Near the lower end of a robot's arm, hoses leave the arm and turn down to a row of fittings. They need a cover over front and top; 600 a year.

Datums: the arm's front face, and the height of two M4 screws, 26 mm apart, that hold the fittings' bracket to the arm.

- The hoses leave a 22 mm hole centred 34 mm above the screws.
- The fittings' floor is 41.6 mm wide. Its front edge is 73 mm from the arm and 52 mm below the screws.
- Two flat side plates will be cut to this part's profile and welded to it and to the bracket. The finished box comes off the arm in one piece, so a key must reach the two screws from the front.
- The arm moves at up to 2.5 m/s; the cover bears no load but knocks. Keep it light.

Since side plates close the ends, this part can be one strip, 41.6 mm wide, folded twice. It is laser cut from 1.21 mm steel, which is light and still welds cleanly.

Depth is needed at the bottom, where the fittings reach 73 mm from the arm. Higher up there are only hoses. So a 36 mm upright apron stands 76 mm out and ends level with the floor's front edge. Above it the front leans back by 25° over a height of 93 mm, and a short roof runs level to within 0.5 mm of the arm. The roof ends 77 mm above the screws, which leaves the hoses room to bend out of their hole.

The screws are behind the sloping front once the box is welded. Two 10 mm holes, 26 mm apart and at the screws' height, let a hexagon key through.

The model, in FreeCAD:

```python
"""Connector box, drawn with its sloping front flat on the xy plane.

The origin is mid-width on the outer corner between front and apron, 76 mm from the arm's front face and 16 mm below the screws. y runs up the slope, and z into the box."""

import FreeCAD as App
import Part
from FreeCAD import Vector
from math import cos, pi, radians, sin, tan

THIN = 1.21
PLUG_BOX_WIDE = 44
PLUG_BOX_DEEP = 76
PLUG_BOX_RISE = 93
PLUG_BOX_DROP = 36
PLUG_BOX_LEAN = 25


def both(size):
    return (-size / 2, size / 2)


UNION_WIDE, CHEEK_DEEP, ROOF_BACK = PLUG_BOX_WIDE - 2 * THIN, PLUG_BOX_DEEP - 0.5, PLUG_BOX_RISE * tan(radians(PLUG_BOX_LEAN))


def plug_box_profile():
    """Roof and apron of the connector box fold from its sloping front."""
    lean, bend = radians(PLUG_BOX_LEAN), 2 * THIN
    low, high = bend * tan(lean / 2), bend * tan((pi / 2 - lean) / 2)
    x, y = UNION_WIDE / 2, PLUG_BOX_RISE / cos(lean) - high
    roof, apron = CHEEK_DEEP - ROOF_BACK - high, PLUG_BOX_DROP - low

    def point(hinge, angle, radius, along=0):
        """A point at `radius` from a bend's axis, then `along` the folded leg."""
        return Vector(-x,
                      hinge + radius * sin(angle) + along * cos(angle),
                      bend - radius * cos(angle) + along * sin(angle))

    edges = []
    ends = []
    for radius in (bend, THIN):  # outer face, inner face
        apron_end = point(low, -lean, radius, -apron)
        apron_bend = point(low, -lean, radius)
        front_low = point(low, 0, radius)
        front_high = point(y, 0, radius)
        roof_bend = point(y, pi / 2 - lean, radius)
        roof_end = point(y, pi / 2 - lean, radius, roof)
        edges += [
            Part.LineSegment(apron_end, apron_bend).toShape(),
            Part.Arc(apron_bend, point(low, -lean / 2, radius), front_low).toShape(),
            Part.LineSegment(front_low, front_high).toShape(),
            Part.Arc(front_high, point(y, (pi / 2 - lean) / 2, radius), roof_bend).toShape(),
            Part.LineSegment(roof_bend, roof_end).toShape(),
        ]
        ends.append((apron_end, roof_end))
    for outer, inner in zip(*ends):
        edges.append(Part.LineSegment(outer, inner).toShape())
    return Part.Face(Part.Wire(Part.sortEdges(edges)[0]))


def make_connector_box():
    box = plug_box_profile().extrude(Vector(UNION_WIDE, 0, 0))
    for x in both(26):  # the key reaches the box's screws through these
        box = box.cut(Part.makeCylinder(10 / 2, THIN + 2, Vector(x, 17.9, -1)))
    return box


result = make_connector_box()
Part.show(result)
```
